Cables enter each folding arm of a drone through a notch in the hinge's back wall. They need holding there, so that folding does not tug at the plugs behind.

- The notch is 20 wide and 11 deep, open at the top, in an aluminium wall 5 thick. A flat plate closes it afterwards.
- Four 4 mm power wires lie in a square bundle, 8.2 across, centred 4.3 above the notch's floor.
- One 3 mm signal cable lies beside them at the same height, 5.3 from the centre line: on the left in two hinges, on the right in the other two.
- The cables are already laid when this part goes in.
- Spray and vibration; the insulation must not chafe.
- 240 a year.

The cables are in place first, so the part must open to take them: a saddle with a floor that is slit in the middle. The cables are lifted out of the notch, the saddle is spread at the slit, and they are pressed in one by one. The signal cable goes first, into its slot, since 2.9 mm of rubber closes that slot below. Then the saddle is pushed down into the notch with all five. Rubber grips without cutting the insulation, and EPDM stands water and weather. The shape is flat and 5 mm thick like the wall, so it is laser-cut from sheet.

The outside fills the notch, 20 x 11 mm. The plate above keeps it down, and glue on its two sides keeps it from creeping out along the cables. The opening is 8 mm wide and 7 mm high. The bundle of 8.2 has 0.2 mm of air between its 4 mm wires and closes up to 8.0, so an opening 8 mm high would not grip it. At 7 mm, the 4 mm of rubber above and below the wires is squeezed by 1 mm, or 25%. A cross slot 2.8 mm high grips the 3 mm signal cable. It reaches 6.7 mm to both sides, so one part serves left and right hinges. Above the opening 3 mm of rubber is left to press down.

In a saddle without a floor, the power wires would lie on the bare metal edges of the notch's floor, where vibration chafes them. The saddle's own floor puts 1 mm of rubber under them through the whole wall. Squeezed by 25% it is 0.75 mm thick, and the wires pass that far above the metal edges. The slit lies between the two lower wires, so neither rests on it. The bundle's centre comes to 0.75 + 4 = 4.75 mm above the notch's floor, 0.45 mm higher than the wires were laid, and they bend that little.

CAD program (CadQuery, mm):

```python
"""Cable clamp. A slit rubber saddle in the notch of the hinge's back wall; the plate above holds it down over the cables.

Origin in the middle of the notch's floor, y up, z through the wall.
"""

import cadquery as cq

UPPER_Z = 433
HINGE_Z = 406
BACK_T = 5
BLOCK_TOP = UPPER_Z - HINGE_Z
WIRE_NOTCH_W, WIRE_NOTCH_Z, WIRE_Z = 20, 16, 20.3


def pad(w, h, y=0, r=0):
    body = cq.Workplane("XY").center(0, y).rect(w, h).extrude(BACK_T)
    return body.edges("|Z").fillet(r) if r else body


height = BLOCK_TOP - WIRE_NOTCH_Z
result = (
    pad(WIRE_NOTCH_W, height, height / 2)
    .cut(pad(8, 7, 4.5, 1.5))  # squeezes the power wires, and leaves 1 mm of rubber under them
    .cut(pad(0.3, 4))  # slit between the lower wires, where the cables are pressed in
    .cut(pad(13.4, 2.8, WIRE_Z - WIRE_NOTCH_Z, 1.3))  # the signal cable lies on either side
)
```
